Where the balls of a linear guide reach the end of the carriage, two rows of 3 mm balls, 4.5 mm apart, swing through half a circle of 3 mm radius from the loaded track into the return bore, and this part is the inner wall that they roll round, at about 0.35 m/s in grease. It lies with a flat side against the carriage's end face, in a moulded cap that forms the outer half of the same 3.25 mm wide channels and can spare 11 mm for it along the axis of the turn. The balls only push each other past it and put no working load on it; with four to a slide, 12,000 are needed a year.

An inner wall moulded with the cap would be an undercut, so it is a loose piece: half a cylinder of 3 mm radius, the same as the path of the ball centres. The split between insert and cap then runs along the middle of the channel, and both halves come straight out of their moulds.

Two half-round grooves for the 3.25 mm channel are sunk into it, 4.5 mm apart. Between them a rib of 1.25 mm keeps the rows from touching. At the bottom of each groove a core of 1.4 mm radius remains, which is enough for balls that only roll past.

The length of 9.5 mm leaves 0.9 mm of full section outside each groove to seat in the cap. It is the same at both ends, so nobody can fit it the wrong way round. Acetal runs quietly against steel balls and moulds well at this size.

The part in OpenSCAD (millimetres):

```openscad
// Turn insert.
//
// Its flat side lies in z = 0. The axis of the turn is y, measured up from the
// slide's base, so the insert runs from y = 10 to 19.5.

$fn = 96;

ROWS_Z = [12.5, 17];
TURN_R = 3;
RETURN_D = 3.25;
ROWS_MID = (ROWS_Z[0] + ROWS_Z[1]) / 2;
INSERT_L = 9.5;

// Half a turn about y, on the side of +z.
module half_turn() {
    rotate([90, 0, 180])
        rotate_extrude(angle = 180)
            children();
}

// The section of the two half rings in which a side's balls turn.
module ball_turns() {
    for (z = ROWS_Z)
        translate([TURN_R, z])
            circle(d = RETURN_D);
}

module insert_blank() {
    translate([0, ROWS_MID - INSERT_L / 2])
        square([TURN_R, INSERT_L]);
}

half_turn()
    difference() {
        insert_blank();
        ball_turns();
    }
```
